A fork-shaped hollow frame carries a tree-felling head between its legs. This part closes the frame's rear. Datum: the head's middle plane x = 0, with y to the rear and z up.

- Legs: side plates with outer faces at x = ±335 and ±395; their rear edges lie at y = 342, from z = 790 to 1,230.
- Above, the frame leans forward to y = 252 under a top plate at z = 1,475.
- Between the legs an arch liner's underside rises from (±345, 1,230) to (±190, 1,330) in x and z. Sloping shoulders run outside from (±385, 1,230) to (±176, 1,470).
- Ribs stand under the top plate at x = ±125 to ±135. Between them a 10 mm web runs across from liner to top plate, at y = 140 to 150. Behind it, three M16 × 90 bolts with 10 mm heads and 3 mm washers go up into the top plate from behind.
- Each leg bends sideways with 6.5 kNm.
- 300 a year.

One folded plate covers both legs and the arch, so no seam crosses the knees, where the legs' bending turns into the arch. It is 8 mm S355, laser-cut and bent once by 20.4° at knee height, with an 18 mm inner radius.

Each leg strip is 60 mm wide, flush with the side plates' outer faces. The arch edge reaches down to z = 1,325, 5 mm below the liner's underside, which leaves a ledge for the weld.

The bolts settle the opening at the top. Bolt, head and washer need 103 mm below the top plate, so they pass at z = 1,372. The notch is 250 mm wide, from rib to rib, and goes down to 1,365. That leaves a bridge only 40 mm high over the arch; there the top plate, the web between the ribs and the liner carry most of the load. The corners of the notch and the upper corners of the arch are rounded by 20 and 30 mm against cracks. The arch's lower corners, at the knees (±335, 1,233), lie just where the legs' bending turns, and sharp ones would invite cracks there. They are rounded by 20 mm too. This rounding begins on the leg, 11 mm below the corner, and runs across the bend into the arch's edge.

CAD program (build123d, mm):

```python
"""Tilt rear skin, drawn with x to the rear, y up and z across the frame: the brief's y, z and x."""

import math
from collections import namedtuple
from build123d import *

SIDES = (-1, 1)  # left, right
FIT = 0.2  # relief at the ends of a bend whose two sides differ in width
TILT_Y = 280
TILT_Z = 720
LEG_X = 335
LEG_W = 60
LEG_R = 70
SKIN_T = 8
SKIN_BEND = 18
LEG_OUT = LEG_X + LEG_W
KNEE_Z, ARCH_X, ARCH_Z = 1230, 190, 1325
KNEE_CORNER_Z, KNEE_CORNER_R = 1233, 20  # the arch's lower corners, where the bend ends
NAPE_Y = 260
CROWN_Z = 1475
CROWN_X = 125
CROWN_NOTCH_Z = 1365


def sin(angle):
    return math.sin(math.radians(angle))


def cos(angle):
    return math.cos(math.radians(angle))


def tan(angle):
    return math.tan(math.radians(angle))


def polar(radius, angle, about=(0, 0)):
    return (about[0] + radius * cos(angle), about[1] + radius * sin(angle))


def bearing_of(a, b):
    return math.degrees(math.atan2(b[1] - a[1], b[0] - a[0]))


def outline(points):
    """A sketch through corners (x, y) or (x, y, radius)."""
    with BuildSketch() as sketch:
        with BuildLine():
            turn = sum(a[0] * b[1] - b[0] * a[1] for a, b in zip(points, [*points[1:], points[0]]))
            Polyline(*[p[:2] for p in (points if turn > 0 else points[::-1])], close=True)
        make_face()
        for corner in (p for p in points if len(p) > 2):
            fillet(sketch.vertices().sort_by_distance((*corner[:2], 0))[0], corner[2])
    return sketch.sketch


Strip = namedtuple("Strip", "t start heading panels bends")


def strip_along(path, t, radius, panel):
    """The strip on a path of corners; panel(k, a, b, length) gives the corners and holes of the flat from a to b."""
    ways = [bearing_of(a, b) for a, b in zip(path, path[1:])]
    turns = [(a - b + 180) % 360 - 180 for a, b in zip(ways, ways[1:])]
    setbacks = [0, *[(radius + t * (turn > 0)) * tan(abs(turn) / 2) for turn in turns], 0]
    panels = []
    for k, way in enumerate(ways):
        a, b = polar(setbacks[k], way, path[k]), polar(-setbacks[k + 1], way, path[k + 1])
        panels.append((math.dist(a, b), *panel(k, a, b, math.dist(a, b))))
    return Strip(t, path[0], ways[0], panels, [(turn, radius) for turn in turns])


def band(length, low, high):
    return [(0, low), (length, low), (length, high), (0, high)]


def panel_sketch(panel):
    with BuildSketch() as sketch:
        for corners in panel[1]:
            add(outline(corners))
        for x, y, *size in panel[2]:
            with Locations((x, y)):
                if len(size) == 1:
                    Circle(size[0] / 2, mode=Mode.SUBTRACT)
                else:
                    RectangleRounded(*size, mode=Mode.SUBTRACT)
    return sketch.sketch


def spans_at(panel, x):
    ends = sorted(p[1] for corners in panel[1] for p in corners if abs(p[0] - x) < 1e-6)
    return list(zip(ends[::2], ends[1::2]))


def bend_spans(before, after):
    """Where a bend has metal on both its sides; if these differ in width, it is relieved a little."""
    pairs = zip(spans_at(before, before[0]), spans_at(after, 0))
    return [a if math.dist(a, b) < 1e-6 else (max(a[0], b[0]) + FIT, min(a[1], b[1]) - FIT) for a, b in pairs]


def fold(strip):
    """Extrudes each panel and revolves each bend of a strip in the piece being built."""
    at, way = strip.start, strip.heading
    for panel, bend, after in zip(strip.panels, [*strip.bends, None], [*strip.panels[1:], None]):
        normal = (*polar(1, way - 90), 0)
        extrude(Plane(origin=(*at, 0), x_dir=(*polar(1, way), 0), z_dir=normal) * panel_sketch(panel), strip.t, dir=normal)
        at = polar(panel[0], way, at)
        if bend:
            turn, radius = bend
            reach = radius + strip.t if turn > 0 else -radius
            centre = polar(reach, way - 90, at)
            across = Plane(origin=(*at, 0), x_dir=normal, z_dir=(*polar(-1, way), 0))
            for low, high in bend_spans(panel, after):
                revolve(across * outline(band(strip.t, low, high)), Axis((*centre, 0), (0, 0, -turn)), abs(turn))
            way -= turn
            at = polar(-reach, way - 90, centre)


REAR_PATH = [(TILT_Y + LEG_R - SKIN_T, TILT_Z + LEG_R), (TILT_Y + LEG_R - SKIN_T, KNEE_Z), (NAPE_Y - SKIN_T, CROWN_Z - 3)]


def across(points):
    return [*points, *[(p[0], -p[1], *p[2:]) for p in reversed(points)]]


def skin_panel(k, a, b, length, horns):
    def at(x, z, *radius):
        return ((z - a[1]) * length / (b[1] - a[1]), x, *radius)
    if k == 0:
        return [band(length, -LEG_OUT, LEG_OUT)], []  # whole, until the legs are parted
    if k == 2:
        return [[(0, s * CROWN_X), (0, s * 200), (length, s * 186, 20), (length, s * 134, 20)]
                for s in SIDES], [(length - 22, s * 160, 16) for s in SIDES]
    shoulder = [at(302, 1360, 20), at(302, 1424, 4), at(274, 1406, 15), at(232, 1447, 60)] if horns else [at(302, 1360, 20)]
    return [across([(0, LEG_OUT), *shoulder, (length, 200), (length, CROWN_X),
                    at(CROWN_X, CROWN_NOTCH_Z, 20)])], []


def rear_skin_strip():
    return strip_along(REAR_PATH, SKIN_T, SKIN_BEND, lambda *flat: skin_panel(*flat, False))


def part_legs():
    """Cuts the arch and the way between the legs in the piece being built, so that the knees' roundings run across the bend."""
    way = bearing_of(*REAR_PATH[1:])
    flat = Plane(origin=(*REAR_PATH[1], 0), x_dir=(*polar(1, way), 0), z_dir=(*polar(1, way - 90), 0))
    opening = outline(across([((ARCH_Z - KNEE_Z) / sin(way), ARCH_X, 30),
                              ((KNEE_CORNER_Z - KNEE_Z) / sin(way), LEG_X, KNEE_CORNER_R), (TILT_Z - KNEE_Z, LEG_X)]))
    extrude(flat * opening, 200, both=True, mode=Mode.SUBTRACT)


def at(point, z, x=None):
    return Location(Plane(origin=point, z_dir=z, x_dir=x))


with BuildPart() as skin:
    fold(rear_skin_strip())
    part_legs()

result = skin.part
```
